An arm of our folding drone hinges on two short pins, one at each side, because its wires run through the middle. Design that pin.

Measure from the outer face of the fixed cheek. The cheek is 3.4 thick with a reamed hole of 5.03. After a gap of 0.1 comes the moving knuckle's cheek, 3.2 thick, with the same bore. Nothing may reach deeper than 6.7, where the wires begin. The fixed cheek has an M2 thread 4.7 from the hole's centre. Outside, a cover passes about 2 from the cheek; only round the M2 thread is there room for a screw's head.

The pin carries up to 0.95 kN across its axis and sees a slow hand-folded swing of 85 degrees at most. It mustn't turn or creep out under vibration, yet a mechanic must be able to pull it from outside. Rain and dust reach it. Quantity: 640 a year.

Rain, wear and a round form point to stainless steel, turned from bar; I take 303 because it cuts and taps well.

The shank is 5 across and 6.6 long. It passes through both cheeks and ends 0.1 short of the wires, with a small chamfer to lead it in.

Since it can't run through to a clip on the far side, it is held at its head. A flange of 14 x 1 fits under the cover and has a hole of 2.4, 4.7 off centre, for the M2 screw. Set with thread lock, so that vibration can't loosen it, that one screw stops the pin both from turning and from coming out.

An M3 thread runs right through the axis, so a screw can draw the pin. It leaves a ring of 12.6 mm², and 950 / 12.6 gives 75 MPa in shear. Bending asks more: the load acts at the middle of the moving cheek, 0.1 + 3.2 / 2 = 1.7 beyond the fixed one, and 950 x 1.7 = 1,615 N mm on the ring's section modulus of 10.7 mm³ gives 151 MPa. Annealed 303 yields at about 205 MPa, so the pin holds, with about a third in hand.

The model, in OpenSCAD:

```openscad
// Pivot pin.

$fn = 96;

M2_CLEAR = 2.4;
PIN_D = 5;
PIN_HEAD = [7, 1];
PIVOT_L = 6.6;
PIVOT_FLANGE = 14;
PIVOT_SCREW_R = 4.7;
PIN_CHAMFER = 0.3;
eps = 0.01;

// Upright holes from z[0] to z[1] at the given places.
module rounds(points, d, z) {
    for (p = points)
        translate([p[0], p[1], z[0] - eps])
            cylinder(d = d, h = z[1] - z[0] + 2 * eps);
}

// Shaft below z = 0, chamfered at its tip.
module shaft() {
    rotate_extrude()
        polygon([
            [0, -PIVOT_L],
            [PIN_D / 2 - PIN_CHAMFER, -PIVOT_L],
            [PIN_D / 2, -PIVOT_L + PIN_CHAMFER],
            [PIN_D / 2, eps],
            [0, eps]
        ]);
}

module pin() {
    difference() {
        union() {
            shaft();
            cylinder(d = PIVOT_FLANGE, h = PIN_HEAD[1]);
        }
        rounds([[0, 0]], 3, [-PIVOT_L, PIN_HEAD[1]]);  // M3, to draw it out
        rounds([[-PIVOT_SCREW_R, 0]], M2_CLEAR, [0, PIN_HEAD[1]]);
    }
}

pin();
```
